Round steel tubes of 28 mm outside diameter and 2 or 2.5 mm wall form the racks of a rice transplanter, and M8 bolts pass straight through them, across the axis. When a bolt is tightened to 10 kN, the tube must not flatten, and the joint must not loosen later from shaking. Design the insert that prevents this. The hole in the tube will be drilled to suit it, but should stay small, since the tube also bends there. It is painted together with the rack. There are 16 such places in a machine, which makes 32,000 pieces a year.

The bolt's force should go through solid metal and bypass the tube's wall. A short piece of tube round the bolt does that: 12 mm outside with a 1.5 mm wall, so its 9 mm bore gives an M8 bolt the usual clearance. It is drawn 28 mm long, the rack tube's full diameter. At that length its ends are only flush with the tube's crown, and a sleeve sawn a little short would let the clamped faces flatten the tube first. So it is sawn to between 28.2 and 28.4 mm, and the faces land on its ends and not on the curved wall.

Its section is π / 4 × (12² − 9²) = 49 mm², which 10 kN loads to 202 MPa. S235 bears that, but not the full preload of a class 8.8 bolt, so the tightening torque has to be held to the 10 kN. A thicker sleeve would need a larger hole in the rack tube. Mild steel also lets it be welded in place. Sawing is the only forming step.

Paint must stay off the sleeve's ends and the faces that they meet, so these are masked before the rack is painted, and on the machine's frame, where the rack is bolted to it, before the frame is. 10 kN shortens the sleeve by only 0.03 mm and stretches a bolt through one tube by about 0.04 mm; paint that creeps by a few hundredths of a millimetre between them would take much of the bolt's force, and shaking could then loosen the joint.

CAD program (build123d, mm):

```python
"""Short crush sleeve."""

import math
from functools import cache, wraps
from types import SimpleNamespace
from build123d import *

O = Vector(0, 0, 0)
PITCH = {4: 0.7, 5: 0.8, 6: 1, 8: 1.25, 10: 1.5, 12: 1.75, 16: 2}  # metric coarse
SLEEVE_HOLE = 12
STEEL = "mild steel S235"
DARK = "#34363b paint"


def sin(degrees):
    return math.sin(math.radians(degrees))


def tan(degrees):
    return math.tan(math.radians(degrees))


class Sizes(SimpleNamespace):
    def __deepcopy__(self, memo):
        return self


def noted(part, like=None, **sizes):
    """Keeps with a piece the sizes that its programs are written from."""
    part.sizes = Sizes(**{**(vars(like.sizes) if like else {}), **sizes})
    return part


def drill(holes):
    """Takes the holes out of the piece that is being built."""
    tools = []
    for h in holes:
        tools.append(Solid.make_cylinder(h.d / 2, h.depth, Plane(h.at, z_dir=h.way)))
        if h.kind == "blind":
            tools.append(Solid.make_cylinder((h.d - PITCH[h.d]) / 2, 2 * PITCH[h.d], Plane(h.at + h.way * h.depth, z_dir=h.way)))
    if tools:
        add(tools, mode=Mode.SUBTRACT)


def outline(points):
    """A flat face through corners (x, y) or (x, y, radius)."""
    edges, ends = [], []
    for k, p in enumerate(points):
        a, b, c = (Vector(q[0], q[1]) for q in (points[k - 1], p, points[(k + 1) % len(points)]))
        u, v, r = (a - b).normalized(), (c - b).normalized(), p[2] if len(p) > 2 else 0
        half = math.degrees(math.acos(max(-1, min(1, u.dot(v))))) / 2
        ends.append((b + u * (r / tan(half)), b + v * (r / tan(half))) if r else (b, b))
        if r:
            edges.append(Edge.make_three_point_arc(ends[-1][0], b + (u + v).normalized() * (r / sin(half) - r), ends[-1][1]))
    edges += [Edge.make_line(a[1], b[0]) for a, b in zip(ends, ends[1:] + ends[:1]) if (a[1] - b[0]).length > 1e-6]
    face = Face(Wire(edges))
    return face if face.normal_at().Z > 0 else -face


def oblong(x0, y0, x1, y1, r=0):
    return outline([(x0, y0, r), (x1, y0, r), (x1, y1, r), (x0, y1, r)])


def sawn(section, length, holes=(), mitres=(0, 0)):
    """Stock from z = 0 to length; a mitre moves its cut along z with x."""
    kind, more = section["type"], 0 if mitres == (0, 0) else section.get("w", section.get("d"))
    with BuildPart() as p:
        with BuildSketch(Plane.XY.offset(-more)):
            if kind in ("round", "tube"):
                Circle(section["d"] / 2)
            elif kind == "hex":
                RegularPolygon(section["af"] / 2, 6, major_radius=False)
            elif kind == "polygon":
                add(outline(section["outline"]))
            else:
                add(oblong(-section["w"] / 2, -section["h"] / 2, section["w"] / 2, section["h"] / 2, section["r"]))
            if kind == "tube":
                Circle(section["d"] / 2 - section["wall"], mode=Mode.SUBTRACT)
            if kind == "box":
                RectangleRounded(section["w"] - 2 * section["wall"], section["h"] - 2 * section["wall"], section["r"] - section["wall"], mode=Mode.SUBTRACT)
        extrude(amount=length + 2 * more)
        if more:
            split(bisect_by=Plane(O, z_dir=(-tan(mitres[0]), 0, 1)), keep=Keep.TOP)
            split(bisect_by=Plane((0, 0, length), z_dir=(-tan(mitres[1]), 0, 1)), keep=Keep.BOTTOM)
        drill(holes)
    return noted(p.part, stock=section, length=length, mitres=mitres, holes=holes)


def tube(d, wall):
    return {"type": "tube", "d": d, "wall": wall}


def piece(make, entry):
    make = wraps(make)(cache(make))
    make.title = " ".join(w.upper() if w[0] == "m" and w[1:2].isdigit() and i else w for i, w in enumerate(make.__name__[5:].split("_"))).replace("X", "x")
    make.title = make.title[0].upper() + make.title[1:]
    make.entry = entry
    return make


def made(material, finish, **more):
    return lambda make: piece(make, {"folder": make.__name__[5:], "material": material, "finish": finish, **more})


@made(STEEL, DARK)
def make_short_crush_sleeve():
    return sawn(tube(SLEEVE_HOLE, 1.5), 28)


result = make_short_crush_sleeve()
```
